The gearbox of a floor robot's brush roller is shut by this part, which also holds the free ends of its shafts. Take the roller's axis as origin and heights from the gear case's rim. The roller's gear has a 4 mm acetal stub reaching 1.8 mm above the rim, and its face lies 0.6 mm below. Two fixed pins, 2 mm in diameter, end 3.5 mm above the rim at (6.4, 19.7) and (-9.6, 21.9); their gears' faces lie 0.6 and 0.4 mm below. Screws of 2.2 mm pass at (-13, 5.5), (13.2, 4.3), (17.6, 32.2) and (-21.5, 33.8). The case's outline has a radius of 10.7 mm about the roller's axis, 15.2 about each pin, 2.6 about each screw and 13 about the motor's shaft, which stands at (-3.6, 37.0) and ends 1.2 mm below the rim. At its limit the roller takes 0.1 N m, a tooth load of 13 N, at 900 rpm. Hair and dust surround the box. Build 50,000 a year.

Three shafts end here, so position matters more than strength: all bearings are moulded in one piece, in nylon 6, which runs well against an acetal stub. The plate is 1.8 mm thick. The roller gear's stub turns in a 4.2 mm bore with a lead-in chamfer; an inner boss 0.4 mm high lengthens the stub's bearing in it to 2.2 mm. The pins stand higher than the plate, so two outer bosses cover them, each with a blind hole and 1 mm of material over the end. Inside, low bosses of 0.5 and 0.3 mm bring the thrust faces to 0.1 mm from the two pin-borne gears; the roller's gear has 0.2 mm. The rest of the plate stays clear of the turning faces. The outline follows the gears, with a lobe at each screw. If the stub's bore ran right through the plate, it would leave a ring gap of 0.1 mm open to hair and dust. So that bore ends blind 2.3 mm above the rim, 0.5 mm beyond the stub, under an outer boss 7 mm wide and 1.5 mm high, which leaves 1 mm of material over it.

The part in CadQuery (millimetres):

```python
"""Roller gear lid. z = 0 is the gear case's motor side; the case's rim, from which the brief counts heights, is at z = 9.2."""

import math
import cadquery as cq

STEEP = 0.6
SMALL_CLEAR = 2.5
MODULE = 0.6
PINION_Z = 11
WHEEL_Z = 43
ROLLER_Z = 26
GEAR_PIN = 2
GEAR_PIN_L = 12
STAGE = MODULE * (PINION_Z + WHEEL_Z) / 2
LOBE_R = 15.2
BOX_WALL = 1.8
BOX_W = 11
BOX_PIN_Z = 0.7
TRAIN_ANGLES = 72, 172, 68  # roller to idler, idler to cluster, cluster to motor
BOX_SCREWS_LOW, BOX_SCREWS_HIGH = [(-13, 5.5), (13.2, 4.3)], [(17.6, 32.2), (-21.5, 33.8)]


def polar(r, angle, about=(0, 0)):
    return about[0] + r * math.cos(math.radians(angle)), about[1] + r * math.sin(math.radians(angle))


def turned(profile, at=(0, 0)):
    """A profile in (radius, z), revolved about an upright axis."""
    return cq.Workplane("XZ").polyline(profile).close().revolve(360, (0, 0), (0, 1)).translate((*at, 0))


def lean(height, angle=STEEP):
    return abs(height) * math.tan(math.radians(angle))


def rod(d, z0, z1, at=(0, 0)):
    """A boss of diameter d at z0."""
    return turned([(0, z0), (d / 2, z0), (d / 2 - lean(z1 - z0), z1), (0, z1)], at)


def hole(d, z0, z1, *at):
    return cq.Workplane("XY", origin=(0, 0, z0)).pushPoints(at).circle(d / 2).extrude(z1 - z0)


def seat(d, mouth, floor, lead=0.3):
    """A straight bore with a lead-in chamfer at its mouth."""
    return turned([(0, mouth - lead), (d / 2 + 2 * lead, mouth - lead), (d / 2, mouth + lead), (d / 2, floor), (0, floor)])


IDLER_AT = polar(MODULE * (ROLLER_Z + WHEEL_Z) / 2, TRAIN_ANGLES[0])
CLUSTER_AT = polar(STAGE, TRAIN_ANGLES[1], IDLER_AT)
MOTOR_AT = polar(STAGE, TRAIN_ANGLES[2], CLUSTER_AT)

rim = BOX_W - BOX_WALL
screws = BOX_SCREWS_LOW + BOX_SCREWS_HIGH

lid = hole(2 * 10.7, rim, BOX_W, (0, 0))
for r, at in ((LOBE_R, IDLER_AT), (LOBE_R, CLUSTER_AT), (13, MOTOR_AT)):
    lid = lid.union(hole(2 * r, rim, BOX_W, at))
lid = lid.union(hole(2 * 2.6, rim, BOX_W, *screws))

for d, h, at in ((4.8, 0.5, IDLER_AT), (4.8, 0.3, CLUSTER_AT), (8, 0.4, (0, 0))):
    lid = lid.union(hole(d, rim - h, rim + 1, at))

# they shut the pins' holes and the stub's bore against hair and dust
for at in (CLUSTER_AT, IDLER_AT):
    lid = lid.union(rod(4.8, BOX_W, BOX_PIN_Z + GEAR_PIN_L + 1.1, at))
lid = lid.union(rod(7, BOX_W, BOX_W + 1.5))

lid = (
    lid.cut(seat(4.2, rim - 0.4, rim + 2.3))
    .cut(hole(GEAR_PIN + 0.04, BOX_PIN_Z, BOX_PIN_Z + GEAR_PIN_L + 0.1, CLUSTER_AT, IDLER_AT))
    .cut(hole(SMALL_CLEAR, 8, 12, *screws))
)

result = lid
```
